Where the crossbar of a folding walking frame hangs on its pivot, one of these washers sits above the 22 mm crossbar tube and one below. An 8 mm steel pivot tube passes through both, square to the crossbar. Seen from the crossbar's axis, each washer must offer a flat face at 12.7 mm, on which the neighbouring washer or nut turns by about 90° at every folding. The washer itself must stay still on the tube, which is straight for 18 mm to either side of the pivot. Loads are light: about 13 N when the frame is lifted by its crossbar. It works unlubricated in damp rooms, and 100,000 a year are needed.

The turning should happen on the flat face, not on the round tube. So one side of the washer is flat and the other is a trough of 22 mm diameter whose flanks rise 4.5 mm up the tube. They stop the washer from turning with its neighbour.

Nylon, PA6, runs dry on nylon or plated steel and doesn't corrode. With 13 N to carry, wear is no concern, and injection moulding gives the trough at no extra work.

The washer is 20 mm across, well within the straight tube. Under the tube it is 12.7 − 11 = 1.7 mm thick, and at the flanks 6.2 mm high. A ring-shaped groove separates a central boss from the rim there, which keeps the walls even and prevents sink marks. The hole is 8.3 mm, loose on the 8 mm pivot, and widens slightly toward the tube so that it leaves the core pin. The outside has 1° of draft.

The part in OpenSCAD (millimetres):

```openscad
// Outer saddle. The flat face lies at z = 0; the crossbar's axis runs along x at z = 12.7.

$fn = 96;

OUTER_D = 22;
SADDLE_D = 20;
SADDLE_BACK = 12.7;
SADDLE_WRAP = 4.5;
SADDLE_HOLE = 8.3;
tube_d = OUTER_D;
back = SADDLE_BACK;
slant = 0;
eps = 0.01;

height = back - tube_d / 2 + SADDLE_WRAP;

module washer() {
    cylinder(h = height, r1 = SADDLE_D / 2, r2 = SADDLE_D / 2 - height * tan(1));
}

// coring round a boss
module coring() {
    rotate_extrude()
        polygon([[6, 1.5], [7.8, 1.5], [8, height], [5.8, height]]);
}

module tube() {
    translate([0, 0, back])
        rotate([0, 90 - slant, 0])
            cylinder(h = 2 * SADDLE_D, d = tube_d, center = true);
}

module hole() {
    translate([0, 0, -eps])
        cylinder(
            h = height + eps,
            r1 = SADDLE_HOLE / 2 - 0.15 * eps / height,
            r2 = SADDLE_HOLE / 2 + 0.15
        );
}

difference() {
    washer();
    coring();
    tube();
    hole();
}
```
